Behind the sweeping roller of a floor robot, something must wipe the last dirt and damp off the floor and lead it into the suction mouth.

Datum: floor, straight under the roller's axis; x forward, z up.

- Roller: radius 19 mm about z 18. It throws dirt rearward and must not be touched.
- Carrier plate behind it: underside at z 8.5, front edge at x -18.2. It has a slot from x -20.8 to -19.6, up to z 10, with 0.2 mm to spare at each end of the part.
- Suction mouth: 80 mm wide, and the roller gathers the dirt to that width.
- Slides over hard floor and rugs at 0.3 m/s; the carrier can rise by 6.5 mm.
- Must not scratch floors or stiffen with water.
- 50,000 a year.

The section is the same along the whole 80 mm, so I have it extruded in EPDM and cut to length; a mould would add nothing. EPDM is soft on floors and stands water.

A tongue 1.2 mm wide and 1.5 mm high is glued into the slot. Below the plate the lip widens to 2.6 mm, as far as the plate's front edge, so there is no step where dirt could lodge. Within 2 mm it narrows from behind to a blade 1 mm thick, which hangs straight down from that edge and can bend while the root stays firm.

The blade reaches 1 mm below floor level, so the floor bends it and it presses back. If it ended at floor level, nothing would press it down and any tolerance would leave a gap.

It passes the roller at 1.5 mm where they are closest, at the plate's front edge: √(18.2² + 9.5²) - 19. Reversing on a flat floor bends the blade forward, but no closer than that. The lip is only as long as the mouth, since the dirt arrives there; any more length would just add drag.

The lip hangs straight so that it trails. Sloped forward, it would make a small ramp for what the roller throws back, but it would point into the travel. With the edge about 6 mm ahead of the root and 8.5 mm below it, it would dig in at a friction coefficient above 6 / 8.5 = 0.7, which dry rubber can reach, and bumps would tuck it under. Hanging straight gives up the small ramp, so the pickup must be tried on a sample, and so must the blade's flip back to trailing after the robot has reversed.

One weak spot remains. A ledge of about 3 mm or more, met in reverse, can fold the blade onto the roller: with its edge pushed up to z 3, it is only about 19 mm from the roller's axis. A shorter blade on a deeper root would stay clear, but would catch on higher ledges. I therefore ask the lead engineer to decide whether the roller should stop in reverse, so that a touch does little harm.

CAD program (build123d, mm):

```python
"""Squeegee, drawn on its side: x points forward, y up from the floor, and z runs along the lip. The roller's axis is at x = -18."""

from functools import cache
from build123d import *

ROLLER_X = -18
MOUTH_HALF = 40
GUARD_Z, GUARD_OPEN = 8.5, 18.2
SQUEEGEE_SLOT, SQUEEGEE_HALF = (-38.8, -37.6, 10), MOUTH_HALF  # rear, front and top of its slot; it is as long as the mouth, to which the blades gather the dirt


def outline(points, blends=None):
    """A polygon; blends is one corner radius for all, or {corner: radius}."""
    with BuildSketch() as sketch:
        Polygon(*points, align=None)
        for k, r in (blends if isinstance(blends, dict) else {}).items():
            fillet(sketch.vertices().sort_by_distance(points[k])[0], r)
        if blends and not isinstance(blends, dict):
            fillet(sketch.vertices(), blends)
    return sketch.sketch


def squeegee_section():
    """(x, height): a tongue in the carrier plate's slot, and a blade that hangs from the plate's front edge, 1.5 off the roller, and presses 1 mm into the floor."""
    (slot0, slot1, top), edge = SQUEEGEE_SLOT, ROLLER_X - GUARD_OPEN
    return [(slot0, top), (slot0, GUARD_Z), (edge - 1, GUARD_Z - 2), (edge - 1, -1), (edge, -1), (edge, GUARD_Z), (slot1, GUARD_Z), (slot1, top)]


@cache
def make_squeegee():
    with BuildPart() as lip:
        extrude(outline(squeegee_section()), SQUEEGEE_HALF, both=True)
    return lip.part


result = make_squeegee()
```
